- Compound gear, first reduction of a toy car's wheel drive: 3:1 from the motor, then on to the next gear. 400,000 a year.
- Datum: on its axis, at its end nearest the car's middle; z toward the wheel; mm.
- It turns freely on a fixed 2.0 steel pin, between walls at z -0.4 and 14.35.
- Motor pinion: acetal, 10 teeth, module 0.5, 20 degrees, shift +0.3, at z 1.8 to 7, centres 10.05 apart.
- Driven gear: acetal, 45 teeth, module 0.5, shift -0.3, at z 10.4 to 13.4, centres 14.55 apart. The pair must give 45:13.
- About 3,900 rpm; 8.4 mN m at most.
- Greased, in a closed case.

Both neighbours are acetal, so this gear is nylon PA6; unlike plastics wear better against each other. Both sets of teeth are moulded in one piece, so no joint has to carry torque.

The ratios fix 30 and 13 teeth. Thirteen standard teeth would be undercut at the root, and a shift of +0.3 prevents it. The large wheel takes -0.3 to match its pinion.

The 30-tooth wheel is 3.5 mm wide, from z 2.4 to 5.9. The small teeth run from there to z 13.7 and cover the driven gear's face. They carry 8.4 / 3.25 = 2.6 N, which is about 6 MPa over 3 mm of face.

The bore is 2.1 mm for the last 11 mm, more than five pin diameters, so the gear hardly tilts. The first 3 mm open out to clear the pin. Short 4.6 mm hubs at both ends meet the walls, so the teeth never rub there.

The model, in CadQuery:

```python
"""First gear."""

from math import acos, cos, degrees, pi, radians, sin, tan
import cadquery as cq

DRAFT = 1
CLOSE = 0.1
PIN_D = 2
MODULE = 0.5
SHIFT = 0.3
BACKLASH = 0.04
ADDENDA, GEAR_BORE, GEAR_BORE_L = (1, 1.1), PIN_D + CLOSE, 11  # in modules, of pinions and of wheels; the bore of gears that run on a pin
FIRST_Z = 30
SMALL_Z = 13
FIRST_Y = (14.6, 17, 20.5, 28.6)


def turned(points):
    """A profile of (radius, height) revolved about the z axis."""
    return cq.Workplane("XZ").polyline(points).close().revolve(360, (0, 0), (0, 1))


def polar(r, angle):
    return r * cos(radians(angle)), r * sin(radians(angle))


def gear_outline(plane, teeth, shift, addendum):
    """Involute teeth of 20 degrees, the first on +x; each flank is an arc through three of its points."""
    pitch, angle = MODULE * teeth / 2, radians(20)
    base, tip, root = pitch * cos(angle), pitch + MODULE * (addendum + shift), pitch - MODULE * (1.25 - shift)
    involute = lambda r: tan(a := acos(min(base / r, 1))) - a
    half = lambda r: degrees((pi / 2 + 2 * shift * tan(angle) - BACKLASH / MODULE) / teeth + involute(pitch) - involute(r))
    at = lambda r, side, tooth: polar(r, 360 * tooth / teeth + side * half(r))
    middle = (base + tip) / 2
    outline = plane.moveTo(*at(root, -1, 0))
    for k in range(teeth):
        outline = (
            outline.lineTo(*at(base, -1, k))
            .threePointArc(at(middle, -1, k), at(tip, -1, k))
            .lineTo(*at(tip, 1, k))
            .threePointArc(at(middle, 1, k), at(base, 1, k))
            .lineTo(*at(root, 1, k))
        )
        if k < teeth - 1:
            outline = outline.lineTo(*at(root, -1, k + 1))
    return outline.close()


def teeth_of(teeth, zs):
    wheel = teeth > SMALL_Z
    plane = cq.Workplane("XY", origin=(0, 0, zs[0]))
    return gear_outline(plane, teeth, -SHIFT if wheel else SHIFT, ADDENDA[wheel]).extrude(zs[1] - zs[0])


hub, wheel, pinion, end = [y - FIRST_Y[0] for y in FIRST_Y]

# the hub, drafted where it stands out at each end
core = turned([
    (0, hub),
    (2.3 - (wheel - hub) * tan(radians(2)), hub),
    (2.3, wheel),
    (2.3, end - 0.3),
    (2.3 - 0.3 * tan(radians(2)), end),
    (0, end),
])

# the bore with a lead-in at each end, and the wider drafted hole below it
low = end - GEAR_BORE_L
bore = turned([
    (0, hub),
    (GEAR_BORE / 2 + 0.25 + (low - hub) * tan(radians(DRAFT)), hub),
    (GEAR_BORE / 2 + 0.25, low),
    (GEAR_BORE / 2, low + 0.25),
    (GEAR_BORE / 2, end - 0.25),
    (GEAR_BORE / 2 + 0.25, end),
    (0, end),
])

result = (
    core.union(teeth_of(FIRST_Z, (wheel, pinion)))
    .union(teeth_of(SMALL_Z, (pinion, end - 0.3)))
    .cut(bore)
)
```
